- Frame in a ball-shaped gadget: bears the window, surrounds the display, holds down the main board. 20,000 a year.
- Datum: board's front face, on the screen's axis; 0° is three o'clock.
- Case: 43.7 bore; four rests outside radius 20.3 at 70/110/204/240°, tops at 3.8; 1.2 wide key rib at 150°, from radius 20.5.
- Screws: 2.2 mm, heads 4.2 × 1.8, at radius 17.3, 0/172/295°, through the board.
- Window: 43.5 across, back at 7.9, with 0.2 for its joint; 30 N push.
- Display: 35.6 round, 1.6 thick, back at 5.6, ledge reaching 20.3 at six o'clock; hangs on the window by a 36.4 ring and must carry no load. Its 6.5 wide flex folds behind to a socket near the centre.
- Microphone seal: 7.5 wide, top at 4.3, back edge 16.6 below centre; needs gripping.

One ring has to link window, board and case, so it is moulded in ABS, 43.4 mm across. Its rim rises to 7.7 mm and takes the window's 0.2 mm joint.

The display's pocket leaves 0.2 mm round the panel and 0.4 mm behind it, so neither screws nor thumb load the glass. The rim is open for 16 mm at six o'clock for the ledge and flex. A 27 mm opening lets the flex reach its socket and gives a finger room to lift the frame out.

Three cups reach 3.8 mm down to the board and clamp it. The screw heads lie sunk in them, clear of the display. Between the screws the underside lies on the case's four rests.

The thick rim is cored from behind in six arcs, which stop short of those rests. A nest 2 mm deep grips the microphone seal by 0.1 mm a side. The gate is on a 0.6 mm flat, so its stub clears the bore.

The model, in FreeCAD:

```python
"""Carrier. A frame round the panel; the flex's socket is reached, and the frame lifted out, through its opening. z = 0 is its underside, 3.8 above the board's front face; sizes that end in _Z run from the board's back, 1 behind that face"""

import FreeCAD as App
import Part
from FreeCAD import Vector
from math import acos, cos, degrees, radians, sin, tan

BALL_R = 25
FACE_Z = 10.4
DRAFT = 1
FIT = 0.15  # play on each side of a part in its moulded seat
LEAD_IN = 0.3
RIB, ROOT_FILLET = 1.2, 0.3
WINDOW_T = 1.5
TAPE_T = 0.2
GASKET_D = 36.4
GASKET_T = 0.5
LCD_D, LCD_LENGTH, LCD_LEDGE_W = 35.6, 38.1, 11.7  # standard 1.28 inch GC9A01 panel
GLASS_T = 1.1
BACKLIGHT_T = 0.5
TAPE_Z = FACE_Z - WINDOW_T - TAPE_T
LCD_TOP_Z = TAPE_Z - GASKET_T
LCD_Z = LCD_TOP_Z - GLASS_T - BACKLIGHT_T
LCD_END = LCD_D / 2 - LCD_LENGTH
HEAD_D = 4.2
CLEAR_D = 2.4
BOSS_D = 4.4
CARRIER_R, CARRIER_T, OPENING_R = 21.7, 1.4, 13.5
CARRIER_LEAD_IN = 0.5  # its mould parts at the top of this
GATE_FLAT_X = CARRIER_R - 0.6  # its gate lies on a flat of the rim, so that the stub clears the shell's bore
LCD_PLAY, LCD_FLOAT = 0.2, 0.4  # round the panel, and behind it, where the flex runs
CARRIER_Z = LCD_Z - LCD_FLOAT - CARRIER_T
PILLAR_R, PILLAR_ANGLES = 17.3, (0, 172, 295)  # where the case's pillars take the three screws
CUP_BORE, CUP_WALL, CUP_FLOOR = HEAD_D + 0.4, 1, 1.2  # the screws' heads lie sunk in cups
KEY_R, KEY_ANGLE = 20.5, 150
CORING_R, CORING_DEPTH = 20, 2.3
CORING_ARCS = ((16, 47), (77, 26), (117, 26), (188, 9), (211, 22), (311, 33))  # start and sweep
RIM_GAP_W = 16  # the rim is open where the panel's ledge lies
BOARD_T = 1
BOARD_Z = 0
BOARD_TOP_Z = BOARD_Z + BOARD_T
MIC_Y = -18.4
BOOT_W = 7.5
BOOT_BACK = 1.8
BOOT_CORNER = 0.5
BOOT_GRIP = 0.1
NEST_T, NEST_DEPTH = 1, 2


def polar(radius, angle, z=0):
    return Vector(radius * cos(radians(angle)), radius * sin(radians(angle)), z)


def lean(height, angle=DRAFT):
    """How far a drafted wall moves over a height."""
    return height * tan(radians(angle))


def lcd_outline(play=0, grow=0, z=0):
    """The round panel, with shoulders that run at a tangent down to its driver ledge; grow moves every side outward."""
    r, corner = LCD_D / 2 + play, Vector(LCD_LEDGE_W / 2 + play / 2, LCD_END - play, 0)
    angle = degrees(acos(r / corner.Length) - acos(corner.x / corner.Length))
    r, y = r + grow, corner.y - grow
    x = (r - y * sin(radians(angle))) / cos(radians(angle))
    right = polar(r, angle, z)
    left = Vector(-right.x, right.y, z)
    arc = Part.Arc(right, Vector(0, r, z), left).toShape()
    ledge = Part.makePolygon([left, Vector(-x, y, z), Vector(x, y, z), right])
    return Part.Wire([arc] + ledge.Edges)


def drafted_block(x_min, y_min, x_max, y_max, z, height):
    """A block that widens from z over its height, up or down."""
    sections = []
    for grow, level in ((0, z), (lean(abs(height)), z + height)):
        x1, y1, x2, y2 = x_min - grow, y_min - grow, x_max + grow, y_max + grow
        sections.append(Part.makePolygon([Vector(x1, y1, level), Vector(x2, y1, level), Vector(x2, y2, level),
                                          Vector(x1, y2, level), Vector(x1, y1, level)]))
    return Part.makeLoft(sections, True, True)


def rounded_rectangle(centre, length, width, corner):
    arcs = []
    for i, (side_x, side_y) in enumerate(((1, 1), (-1, 1), (-1, -1), (1, -1))):
        middle = centre + Vector(side_x * (length / 2 - corner), side_y * (width / 2 - corner), 0)
        arcs.append(Part.Arc(*[middle + polar(corner, 90 * i + turn) for turn in (0, 45, 90)]))
    edges = []
    for i, arc in enumerate(arcs):
        edges += [Part.LineSegment(arcs[i - 1].EndPoint, arc.StartPoint).toShape(), arc.toShape()]
    return Part.Wire(edges)


def arc_slot(start, sweep, half_width, z):
    """The outline of a slot with round ends along the coring's circle."""
    end, middle = start + sweep, start + sweep / 2
    outer, inner = CORING_R + half_width, CORING_R - half_width
    start_tip = polar(CORING_R, start, z) + polar(half_width, start - 90)
    end_tip = polar(CORING_R, end, z) + polar(half_width, end + 90)
    arcs = [
        Part.Arc(polar(outer, start, z), polar(outer, middle, z), polar(outer, end, z)),
        Part.Arc(polar(outer, end, z), end_tip, polar(inner, end, z)),
        Part.Arc(polar(inner, end, z), polar(inner, middle, z), polar(inner, start, z)),
        Part.Arc(polar(inner, start, z), start_tip, polar(outer, start, z)),
    ]
    return Part.Wire([arc.toShape() for arc in arcs])


def cup_bores():
    """The rooms for the screws' heads, in the carrier's coordinates."""
    seat = BOARD_TOP_Z + CUP_FLOOR
    depth = FACE_Z - seat
    return [Part.makeCone(CUP_BORE / 2, CUP_BORE / 2 + lean(depth), depth, polar(PILLAR_R, angle, seat - CARRIER_Z))
            for angle in PILLAR_ANGLES]


height, land, drop = TAPE_Z - CARRIER_Z, LCD_TOP_Z - LEAD_IN - CARRIER_Z, CARRIER_Z - BOARD_TOP_Z
rim, lead = GASKET_D / 2 + LCD_PLAY, CARRIER_LEAD_IN

# the ring, with a lead-in below, a step that clears the gasket and a rim for the tape
points = [(OPENING_R + lean(lead), 0), (CARRIER_R - lead, 0), (CARRIER_R, lead), (CARRIER_R - lean(height), height), (rim + FIT, height), (rim, land),
          (LCD_D / 2, land - 2 * LEAD_IN), (OPENING_R + lean(land), land - 2 * LEAD_IN), (OPENING_R, lead)]
profile = Part.makePolygon([Vector(x, 0, z) for x, z in points + points[:1]])
carrier = Part.Face(profile).revolve(Vector(0, 0, 0), Vector(0, 0, 1), 360)

# the panel's pocket, open at the ledge
pocket = Part.makeLoft([lcd_outline(LCD_PLAY, 0, CARRIER_T), lcd_outline(LCD_PLAY, lean(height), CARRIER_T + height)], True, True)
carrier = carrier.cut(pocket)
carrier = carrier.cut(drafted_block(-RIM_GAP_W / 2, -BALL_R, RIM_GAP_W / 2, 0, CARRIER_T, height))

# the keyway
key_x, key_w = KEY_R - 2 * FIT, RIB + 2 * FIT
keyway = drafted_block(key_x, -key_w / 2, key_x + BOSS_D, key_w / 2, 0, height)
carrier = carrier.cut(keyway.rotated(Vector(0, 0, 0), Vector(0, 0, 1), KEY_ANGLE))

# the flat for the gate, drafted both ways from the parting
points = [(GATE_FLAT_X - lean(lead), 0), (BALL_R, 0), (BALL_R, height), (GATE_FLAT_X - lean(height - lead), height), (GATE_FLAT_X, lead)]
profile = Part.makePolygon([Vector(x, -CARRIER_R, z) for x, z in points + points[:1]])
carrier = carrier.cut(Part.Face(profile).extrude(Vector(0, 2 * CARRIER_R, 0)))

# the rim is cored out from behind
for start, sweep in CORING_ARCS:
    slot = Part.makeLoft([arc_slot(start, sweep, RIB / 2, 0),
                          arc_slot(start, sweep, RIB / 2 - lean(CORING_DEPTH), CORING_DEPTH)], True, True)
    carrier = carrier.cut(slot)
roots = [e for e in carrier.Edges
         if e.BoundBox.ZMin > CORING_DEPTH - 0.01 and e.BoundBox.ZMax < CORING_DEPTH + 0.01]
carrier = carrier.makeFillet(ROOT_FILLET, roots)

# three cups for the screws stand on the main board
cup_r = CUP_BORE / 2 + CUP_WALL
cups = [Part.makeCone(cup_r, cup_r + lean(drop), drop, polar(PILLAR_R, angle, -drop)) for angle in PILLAR_ANGLES]
carrier = carrier.multiFuse(cups).removeSplitter()

# a sunk nest grips the microphone boot, and backs it up to its nose
nest_l, nest_w = BOOT_W + 2 * (NEST_T - BOOT_GRIP), 2 * BOOT_BACK + NEST_T
nest_y, inset = MIC_Y + NEST_T / 2, lean(NEST_DEPTH)
nest = Part.makeLoft([
    rounded_rectangle(Vector(0, nest_y, -NEST_DEPTH), nest_l - 2 * inset, nest_w - 2 * inset, BOOT_CORNER - inset),
    rounded_rectangle(Vector(0, nest_y, 0), nest_l, nest_w, BOOT_CORNER),
], True, True)
carrier = carrier.fuse(nest).removeSplitter()
boot_x, boot_y = BOOT_W / 2 - BOOT_GRIP, MIC_Y + BOOT_BACK
carrier = carrier.cut(drafted_block(-boot_x, boot_y - BOOT_W, boot_x, boot_y, lead, -NEST_DEPTH - lead))

for bore in cup_bores():
    carrier = carrier.cut(bore)
for angle in PILLAR_ANGLES:
    carrier = carrier.cut(Part.makeCylinder(CLEAR_D / 2, 2 * BALL_R, polar(PILLAR_R, angle, -BALL_R)))

result = carrier.removeSplitter()
Part.show(result)
```
